- Catches what boils over in a two-burner outdoor cooker. It slides out at the front by hand and comes right out for washing.
- Datum: the top of two side ledges, and the face of the rear stop wall.
- The side walls are 262 mm apart. Each ledge reaches 14 mm in from its wall and ends 431 mm in front of the stop.
- Drains above cover 160 mm of width, from 9 to 305 mm in front of the stop.
- A fixed lip crosses 15 mm above the ledges, about 360 mm in front of the stop. It keeps the drawn tray level.
- The front wall takes a separate pull and should stand 440 to 465 mm in front of the stop.
- Must hold 1 litre, hot and greasy.
- 2,000 a year.

A litre over this area is only about 9 mm deep, so the walls can be low. They are 14 mm high, which leaves 1 mm under the fixed lip.

The tray is 1 mm 304 sheet, laser-cut and folded, with its corners welded shut so that it holds liquid. At 258 mm wide it has 2 mm of play on each side and still has 8 mm of flat floor on a ledge when pushed fully across.

Its length of 459 mm puts the rear edge against the stop wall, 9 mm past the last drains. The rear end rises at 45° instead of standing upright. When the tray goes back in, that slope rides up onto the ledges where a square edge would butt against them. Drips that land on it run forward to the floor.

CAD program (CadQuery, mm):

```python
"""Drip tray. Its raked rear end rides up onto the ledges; the corners are welded shut.

z = 0 is the ledges' top. y = 0 is the tray's mid-length, and the stop wall's face is at y = 229.5.
STEP_Y (the stop wall's back) and TRAY_FRONT count from the counter's face, 419 mm in front of the stop.
"""

import math

import cadquery as cq

T, BEND_R = 1, 1
FOLD, LAP = T + BEND_R, T + 0.2
STEP_Y = 420
TRAY_W, TRAY_H, TRAY_FRONT = 258, 14, -40
TRAY_L = STEP_Y - T - TRAY_FRONT

w, l, h = TRAY_W / 2, TRAY_L / 2, TRAY_H
heel = l - h + T
front, rear = [(-l, h), (-l, FOLD)], [(heel + FOLD, FOLD), (l, h - T)]
slope = math.sqrt(0.5)  # sine and cosine of the 45 degree rear end
rake = T * slope  # the sheet's thickness there, along Y and Z
bend = heel - FOLD * math.tan(math.pi / 8)  # where the floor starts to bend up to the rear end

# Floor with its front and rear ends
floor = (
    cq.Workplane("YZ", origin=(FOLD - w, 0, 0))
    .moveTo(-l, h)
    .lineTo(-l, FOLD)
    .tangentArcPoint((FOLD, -FOLD))
    .lineTo(bend, 0)
    .tangentArcPoint((FOLD * slope, FOLD * (1 - slope)))
    .lineTo(l, h - T)
    .lineTo(l - rake, h - T + rake)
    .lineTo(bend + BEND_R * slope, FOLD - BEND_R * slope)
    .tangentArcPoint((-BEND_R * slope, -BEND_R * (1 - slope)))
    .lineTo(FOLD - l, T)
    .tangentArcPoint((-BEND_R, BEND_R))
    .lineTo(T - l, h)
    .close()
    .extrude(2 * (w - FOLD))
)

# Floor with its two sides
sides = (
    cq.Workplane("XZ", origin=(0, heel - T, 0))
    .moveTo(-w, h)
    .lineTo(-w, FOLD)
    .tangentArcPoint((FOLD, -FOLD))
    .lineTo(w - FOLD, 0)
    .tangentArcPoint((FOLD, FOLD))
    .lineTo(w, h)
    .lineTo(w - T, h)
    .lineTo(w - T, FOLD)
    .tangentArcPoint((-BEND_R, -BEND_R))
    .lineTo(FOLD - w, T)
    .tangentArcPoint((-BEND_R, BEND_R))
    .lineTo(T - w, h)
    .close()
    .extrude(heel - T + l - FOLD)
)

tray = floor.union(sides)

# The ends reach out to the sides above the bends
for end, (dy, dz) in ((front, (T, 0)), (rear, (-rake, rake))):
    inside = [(y + dy, z + dz) for y, z in reversed(end)]
    tray = tray.union(
        cq.Workplane("YZ", origin=(LAP - w, 0, 0))
        .polyline(end + inside)
        .close()
        .extrude(2 * (w - LAP))
    )

# The sides run the full length above the bends
for x in (-w, w - T):
    tray = tray.union(
        cq.Workplane("YZ", origin=(x, 0, 0))
        .polyline([*front, *rear, (l, h)])
        .close()
        .extrude(T)
    )

result = tray
```
